Under a breaker's handle, this part swings from 18.5 degrees up (ON) to 16.5 degrees down (OFF), and 2.65 further, on 5 mm studs that stand 1.7 mm out from a 26 mm wide frame, in a room 31.4 mm wide; 50,000 a year. With the part upright, measured up the panel and outward from the pivot, it holds a 4 mm spring pin at (3, 24.5), which pulls it inward with up to 320 N, a 3.2 mm pin at (13, 13), and the handle's seat, 13 mm long and 30.9 mm out, with one screw 1 mm off centre. A 4 mm drive pin, reaching 14.7 mm to each side, stands at (11.3, -20.5) while welded contacts hold it closed and at (2.4, -15.8) when open: the part must pass the open pin, but be stopped by the closed one at 6 degrees down, against 120 N at 58 mm radius on the handle.

A channel astride the frame takes the handle on its bridge and both pins through its two legs. It is 29.2 mm wide and 1.5 mm thick, so it clears the frame by 0.1 mm a side and the room by 1.1 mm.

The springs always pull inward, so the legs need no closed bearing holes. Open forks, 5.15 mm wide, drop on to the studs and are held there.

Each leg runs on past the pivot and turns into a hook, which passes under the open drive pin but meets the closed one. The handle's 120 x 58 N mm acts at about 19 mm there, so each hook bears 183 N. Where the leg is about 7.3 mm wide, that gives some 300 MPa. Mild steel would bend, so the lever is stamped from S355.

The model, in OpenSCAD:

```openscad
// Lever.

$fn = 180;

POLE = 17.5;
GRIP_X = 16.5;
STEEL = 1.5;
LEVER_W = 29.2;
PIVOT = [75.5, 64];
SHAFT = [74, 30];
BLOCKED = 6;
CRANK = [12.8, 13.5];
ANCHOR_PIN = [3, 24.5];
RESET_PIN = [13, 13];
BRIDGE = 30.9;
BRIDGE_W = 13;
HOOK_D = 3.2;
STUD = [7, 5, 3.5, 1.7];
eps = 0.1;

function turned(p, angle) =
    [p.x * cos(angle) - p.y * sin(angle), p.x * sin(angle) + p.y * cos(angle)];

function heading(a, b) =
    let (d = [b.x - a.x, b.y - a.y]) d / norm(d);

// The arc that rounds corner b between its neighbours a and c.
function arc(a, b, c) =
    let (
        r = b[2],
        d1 = heading(a, b),
        d2 = heading(b, c),
        turn = atan2(cross(d1, d2), d1 * d2),
        way = sign(turn),
        start = [b.x, b.y] - d1 * r * tan(abs(turn) / 2),
        centre = start + way * r * [-d1.y, d1.x],
        n = ceil(abs(turn) * $fn / 360)
    )
    [for (i = [0 : n]) centre + turned(start - centre, turn * i / n)];

// A polygon of [x, y] or, for a rounded corner, [x, y, radius].
module outline(corners) {
    n = len(corners);
    polygon([
        for (i = [0 : n - 1])
            let (b = corners[i])
            each len(b) == 3
                ? arc(corners[(i + n - 1) % n], b, corners[(i + 1) % n])
                : [b]
    ]);
}

module channel(width, top, tip, t, r) {
    outer = width / 2;
    inner = outer - t;
    difference() {
        outline([[-outer, tip], [outer, tip], [outer, top, r + t], [-outer, top, r + t]]);
        outline([[-inner, tip - 1], [inner, tip - 1], [inner, top - t, r], [-inner, top - t, r]]);
    }
}

module fold(start, end) {
    rotate([0, -90, 0])
        translate([0, 0, start])
            linear_extrude(end - start)
                channel(LEVER_W, BRIDGE, -28, STEEL, 1.2);
}

module oval(l, w) {
    hull()
        for (x = [-1, 1] * (l - w) / 2)
            translate([x, 0]) circle(d = w);
}

// The springs seat the forks on the studs. Each leg ends in a hook that passes under the open drive pin but meets the closed one:
// it pries the contacts apart and, if they are welded, holds the toggle at BLOCKED, well short of OFF.
side = BRIDGE_W / 2;
fork = STUD[1] + 0.15;
shut = turned(SHAFT + CRANK - PIVOT, -BLOCKED);
tip = shut + turned([4.1, -2], -32);
root = shut + turned([-8.8, -2], -32);

difference() {
    intersection() {
        fold(-25, 15);
        linear_extrude(LEVER_W + 2, center = true)
            outline([
                [-side, 32], [-side, 26, 5], [-13.5, -12, 15], [-12, -25, 7], [0, -27.7, 18],
                [tip.x, tip.y, 0.8], [root.x, root.y, 3], [-6, root.y, 2.8], [-6, -12, 3],
                [-2, -5.2], [6.5, -5.2, 2], [18.2, 13.2, 4.2], [side, 27.6], [side, 32]
            ]);
    }
    linear_extrude(LEVER_W + 4, center = true) {
        translate([0, -4]) rotate(90) oval(fork + 8, fork);
        translate(ANCHOR_PIN) circle(d = 4.1);
        translate(RESET_PIN) circle(d = HOOK_D + 0.1);
    }
    translate([0, BRIDGE + eps, GRIP_X - POLE])
        rotate([90, 0, 0])
            cylinder(d = 3.2, h = STEEL + 2 * eps);
}
```
